One of two identical beams that hold the warp of a small hand loom. Datum: inner face y = 0, underside z = 0, mid-length x = 0.

- Two M6 threaded rods pass through along y at x = ±61.5, z = 7. One bar slides on them and may tip 1° at most when loose.
- Nuts clamp it on the rods, with up to 1,200 N on a 14 mm face.
- A toothed strip, 175.4 long, fills y 0.3 to 7.3 and z 12.4 to 21, flush with the bar's top. Within x = ±50 a heel continues to z = 7.4; its front slopes at 45° from y = 1.3 to 6.3. The strip must lift out upward.
- Five M3 × 12 socket screws (head 5.5 × 3) hold it from the outer face at x = 0, ±40, ±80, z = 16.4. Their tips end at y = 2.4, the end two at y = 1.
- The warp pulls 200 N at z = 26, toward −y. Bow: 1 mm at most.
- Indoors; 200 a year, without moulds.

The bar must stay straight, take the nuts' squeeze and let the strip out upward. It is PLA, printed solid on its underside, so the rebate opens upward and needs no support.

The rebate is 176 mm long, with 0.3 mm of play at each end and 0.2 mm below, and a matching pocket takes the heel. Behind it stands a wall 10.7 mm thick, which alone keeps the bow near 0.5 mm.

The 18 mm width also guides the sliding bar. Bores that print lying down come out oval, so they are drilled, to 6 mm. A bore of 6.3 mm would be too wide: an M6 rod measures only 5.79 to 5.97 mm over its thread, and up to 0.51 mm of play over 18 mm would let the bar tip 1.6°, not 1°. The bores are drilled through both bars clamped together so that they still slide, and once more where a rod binds. Even if the drill cuts 0.1 mm wide, 0.31 mm of play then lets the bar tip 0.99°. Under a 14 mm face, 1,200 N gives about 11 MPa where the rebate cuts into the inner face.

The screws' length and tip positions set the counterbores: 5 mm deep at the ends and 3.6 mm between. At 6.2 mm across they clear the heads and keep 1.5 mm of plastic above. The outer edges have a 0.4 mm chamfer.

CAD program (CadQuery, mm):

```python
"""Bar. The inner face is y = 0, the underside z = 0."""

import cadquery as cq

ROD_SPACING = 123
ROD_HEIGHT = 7
ROD_BORE = 6  # drilled through both bars together, so close that the warp tips a loosened bar by less than 1 degree
BAR_LENGTH, BAR_WIDTH, BAR_HEIGHT, BAR_EDGE = 180, 18, 21, 0.4
END_PLAY, FLOOR_PLAY = 0.3, 0.2  # round the comb in its rebate
SETBACK = 0.3  # the comb lies behind the bar's inner face, so that it lifts out past the washers
TEETH, TOOTH_PITCH = 59, 3
TOOTH_FOOT = 1.4
COMB_LENGTH = (TEETH - 1) * TOOTH_PITCH + TOOTH_FOOT
COMB_WIDTH = 7
COMB_DEPTH = 8.6
HEEL_LENGTH, HEEL_DEPTH, HEEL_TIP = 100, 5, 1  # between the rods; it bears on the bar far below the screws
SCREW_SPAN = 160
SCREWS = 5  # in each comb; those between the ends are blind, and keep it from bowing under the warp
SCREW_ROOF = 1.5
SCREW_BORE, COUNTERBORE, END_SINK, BLIND_SINK = 3.6, 6.2, 5, 3.6
ROD_X = (-ROD_SPACING / 2, ROD_SPACING / 2)
SCREW_X = [SCREW_SPAN * (k / (SCREWS - 1) - 1 / 2) for k in range(SCREWS)]
END_X = (SCREW_X[0], SCREW_X[-1])
SCREW_SINKS = {x: END_SINK if x in END_X else BLIND_SINK for x in SCREW_X}  # x: depth of the counterbore
SCREW_DROP = SCREW_ROOF + COUNTERBORE / 2  # from the bar's top to the screws' axes
SCREW_HEIGHT = BAR_HEIGHT - SCREW_DROP
REBATE = SETBACK + COMB_WIDTH
ON_EDGE = (True, False, False)


def heel(back, top):
    """The section of the comb's heel and of its pocket; the 45 degree slope prints without support."""
    return cq.Workplane("YZ").polyline([
        (back, top), (back - HEEL_TIP - HEEL_DEPTH, top), (back - HEEL_TIP, top - HEEL_DEPTH),
        (back, top - HEEL_DEPTH)]).close()


floor = BAR_HEIGHT - COMB_DEPTH - FLOOR_PLAY
outer_face = cq.Workplane("ZX", origin=(0, BAR_WIDTH, 0))  # local x is the height, local y runs along the bar

bar = (
    cq.Workplane("XY")
    .box(BAR_LENGTH, BAR_WIDTH, BAR_HEIGHT, centered=ON_EDGE)
    .edges().chamfer(BAR_EDGE)
    .cut(cq.Workplane("XY", origin=(0, 0, floor))
         .box(COMB_LENGTH + 2 * END_PLAY, REBATE, BAR_HEIGHT, centered=ON_EDGE))
    .cut(heel(REBATE, floor).extrude(HEEL_LENGTH / 2 + END_PLAY, both=True))
    .copyWorkplane(outer_face)
    .pushPoints([(ROD_HEIGHT, x) for x in ROD_X])
    .hole(ROD_BORE)
)
for x, sink in SCREW_SINKS.items():
    bar = (
        bar.copyWorkplane(outer_face)
        .pushPoints([(SCREW_HEIGHT, x)])
        .cboreHole(SCREW_BORE, COUNTERBORE, sink)
    )

result = bar
```
